- This part closes the cable entry in a fan's flange, holds the mains cable against a 60 N pull and leads it out under the rotor.
- Datum: the mounting face is height 0, and x runs outward from the fan's axis along the cable. The host's plate covers height 0.
- Cable: 5.7 mm across, its axis at height 7.9 in the flange. Outside, it must go down toward the plate.
- Flange: rim at radius 41.5. Its recess is 25 mm wide and 3.4 mm deep, from x = 27 out through the rim, with 2 mm corners. Two M3 threads lie at x = 32.5, 7.5 mm either side of the cable.
- Two flange ribs 1.8 mm wide, at x = 29 and 33, arch over the cable and reach down to height 10.35 above it. Their opening is 4.9 mm wide at the cable's axis and 5.5 mm at height 3.4; whatever presses the cable from below must fit into it.
- Rubber grommet: x = 35 to 41, its flat foot at height 3.2 when free.
- The rotor turns above height 20.5.
- Damp air, −30 to +50 °C; 50,000 a year.

Clamp, seal and guide all lie along one short length of cable, so one moulding does all three. Flame-retardant PA6-GF30 suits a part that grips a mains cable.

The plate is 3.2 mm thick in a 3.4 mm recess. With countersunk screws, nothing stands proud to hold the flange off the host's plate. Screwed home, it also pushes the grommet's foot up by 0.2 mm.

Two ribs, 2.05 mm high, face those of the flange. They leave 10.35 − 5.45 = 4.9 mm for a 5.7 mm cable, so each side sinks in 0.4 mm. The grip must still be tested against 60 N. The screws sit on both sides of the ribs, close to the clamping force.

Outside the rim, a 14 mm spout roofs the cable and sinks by 2.4 mm. Its top stays about 7 mm below the rotor. The bore has a radius of 3.3 mm, 0.45 mm more than the cable's, and is open below, so its core pulls straight out.

The model, in CadQuery:

```python
"""Cable cover. Clamps the cable, and leads it under the rotor's collar and down to the host's plate.

The origin lies on the fan's axis, level with the cover's outer face, 0.2 mm above the mounting face.
The cable runs outward along -x.
"""

import cadquery as cq

CABLE_D = 5.7
CABLE_Z = 7.9
ENTRY_X = -27
ENTRY_W = 25
CLAMP_L = 8
CLAMP_RIB_W = 1.8
PINCH = 0.4
CLAMP_RIBS = [ENTRY_X - CLAMP_L * k / 4 for k in (1, 3)]
LID_SEAT, LID_T, LID_SCREW_D, LID_SCREWS = 3.4, 3.2, 3, [(-32.5, y) for y in (-7.5, 7.5)]  # ISO metric M3
LID_Z = LID_SEAT - LID_T
SPOUT_X, SPOUT_L, SPOUT_R, SPOUT_T, SPOUT_DROP = -42, 14, 3.3, 2.4, 2.4


def arch(r, foot):
    """A round-topped opening about the cable's axis, drafted down to `foot`."""
    return (
        cq.Workplane("YZ", origin=(SPOUT_X - SPOUT_L, 0, CABLE_Z - LID_Z - SPOUT_DROP))
        .moveTo(r, 0)
        .threePointArc((0, r), (-r, 0))
        .lineTo(-r - 0.3, foot)
        .lineTo(r + 0.3, foot)
        .close()
        .val()
    )


def spout(r, start):
    """An arch about the cable that sinks toward its mouth, from the cover's outer face; its ends are drafted."""
    body = cq.Solid.extrudeLinear(arch(r, -CABLE_Z - 1), [], cq.Vector(SPOUT_L, 0, SPOUT_DROP) * 1.2)
    mouth, h = SPOUT_X - SPOUT_L, 20
    side = (
        cq.Workplane("XZ")
        .polyline([(mouth, 0), (start, 0), (start - 0.07 * h, h), (mouth + 0.07 * h, h)])
        .close()
        .extrude(20, both=True)
    )
    return cq.Workplane(obj=body).intersect(side)


lid = (
    cq.Workplane("XY")
    .center(ENTRY_X - 0.2 - 20 / 2, 0)
    .rect(20, ENTRY_W - 2 * 0.2)
    .extrude(LID_T)
    .edges("|Z")
    .fillet(2)
)

ribs = (
    cq.Workplane("XY", origin=(0, 0, LID_T))
    .pushPoints([(x, 0) for x in CLAMP_RIBS])
    .rect(CLAMP_RIB_W, CABLE_D - 2 * PINCH)
    .extrude(CABLE_Z - CABLE_D / 2 + PINCH - LID_SEAT, taper=3)
    .faces(">Z")
    .edges()
    .fillet(0.4)
)

cover = (
    lid.union(spout(SPOUT_R + SPOUT_T, SPOUT_X))
    .cut(spout(SPOUT_R, SPOUT_X + 0.5))
    .union(ribs)
)

underside = cq.Workplane(cq.Plane(origin=(0, 0, 0), xDir=(1, 0, 0), normal=(0, 0, -1)))
result = (
    cover.copyWorkplane(underside)
    .pushPoints(LID_SCREWS)
    .cskHole(2 * 1.7, 2 * 1.12 * LID_SCREW_D, 90)  # ISO 10642 heads
)
```
